Along the foot of each side wall of a 130 kg bench machine, one member joins the wall to the front and rear cross members, the deck and the feet; 120 are needed a year. In mm back from the control strip and up from the bench, the cross members' faces are at 14 and 821.5, with M5 screws at heights 63 and 89; the wall brings seven M6 screws at height 75, from 60 on at 124 pitch; the deck lies at height 115 with M4 screws at 40, 250, 500 and 745; and two foot blocks seat at height 55 with M6 screws 11 either side of 135 and 745. All end, deck and foot screws lie 7.5 from the wall's face, and each foot pushes up with 350 N, 49.5 further inward.

Four neighbours screw into this piece from five sides, so it is mostly a carrier of threads. A sawn aluminium flat bar, 60 high and 807.5 long, does it with no forming. Only the ends are milled, because their distance sets the frame's length.

The thickness is 15, which puts the given screw line in the middle of the bar and leaves 4.5 mm of metal each side of an M6 thread.

The feet load it hardest. Each foot block pries about the bar's inner edge: 350 N x 42 mm over a 7.5 mm lever is about 1,960 N, or 980 N a screw. The M6 threads there are 14 deep. End threads are 15 deep, deck threads 10. The threads for the wall's screws go right through at a height between the two end threads, so none of the holes meet. All are drilled in a jig.

CAD program (build123d, mm):

```python
"""Sill."""

from build123d import *

PITCH = {3: 0.5, 4: 0.7, 5: 0.8, 6: 1, 8: 1.25, 10: 1.5}
TAP_DRILL = {3: 2.5, 4: 3.3, 5: 4.2, 6: 5, 8: 6.8, 10: 8.5}
SHEET = 1.5
RIGHT = (1, 0, 0)
BACK = (0, 1, 0)
FORE = (0, -1, 0)
UP = (0, 0, 1)
DOWN = (0, 0, -1)
SIDES = (-1, 1)


def span(size, middle=0):
    return middle - size / 2, middle + size / 2


WIDTH = 780
DEPTH = 835
WALL_T = 8
INNER = WIDTH / 2 - WALL_T
REAR = DEPTH - SHEET
STRIP_T = 2
SILL_SCREWS = [(60 + 124 * k, 75) for k in range(7)]
CROSS_T = 12
FRAME_FRONT, FRAME_REAR = STRIP_T + CROSS_T, REAR - CROSS_T
SILL_T, SILL_Z, DECK_Z = 15, 55, 115
SILL_X = INNER - SILL_T / 2
CORNER_LOW, CORNER_HIGH = 63, 89
FOOT_Y = (135, 745)
FOOT_BOLTS = (-11, 11)
DECK_SCREWS = [(s * SILL_X, y) for s in SIDES for y in (40, 250, 500, 745)]


def at_x(x, points):
    return [(x, *p) for p in points]


def facing(point, way):
    return Plane(origin=point, z_dir=way).location


def block(x, y, z, mode=Mode.ADD):
    with Locations((sum(x) / 2, sum(y) / 2, sum(z) / 2)):
        Box(abs(x[1] - x[0]), abs(y[1] - y[0]), abs(z[1] - z[0]), mode=mode)


def turned(profile, points=((0, 0, 0),), way=UP, mode=Mode.ADD):
    """A body of revolution through (diameter, distance) at each point, along way."""
    corners = [(0, 0, profile[0][1])] * (profile[0][0] > 0) + [(d / 2, 0, h) for d, h in profile] + [(0, 0, profile[-1][1])] * (profile[-1][0] > 0)
    solid = Solid.revolve(Face(Wire.make_polygon(corners)), 360, Axis.Z)
    with Locations(*[facing(p, way) for p in points]):
        add(solid, mode=mode)


def rod(d, limits, points=((0, 0, 0),), way=UP, mode=Mode.ADD):
    turned([(d, limits[0]), (d, limits[1])], points, way, mode)


def drilled(points, way, d, depth):
    rod(d, (0, depth), points, way, Mode.SUBTRACT)


def tapped(points, way, m, depth):
    """A blind thread, with the tap drill's room under it."""
    core, floor = TAP_DRILL[m], depth + 1.6 * PITCH[m]
    turned([(m, 0), (m, depth), (core, depth), (core, floor), (0, floor + 0.3 * core)], points, way, Mode.SUBTRACT)


with BuildPart() as sill:
    block(span(SILL_T), (FRAME_FRONT, FRAME_REAR), (SILL_Z, DECK_Z))
    drilled(at_x(-SILL_T / 2, SILL_SCREWS), RIGHT, 6, SILL_T)
    for y, way in ((FRAME_FRONT, BACK), (FRAME_REAR, FORE)):
        tapped([(0, y, CORNER_LOW), (0, y, CORNER_HIGH)], way, 5, 15)
    tapped([(0, y + d, SILL_Z) for y in FOOT_Y for d in FOOT_BOLTS], UP, 6, 14)
    tapped([(0, y, DECK_Z) for x, y in DECK_SCREWS if x > 0], DOWN, 4, 10)

result = sill.part
```
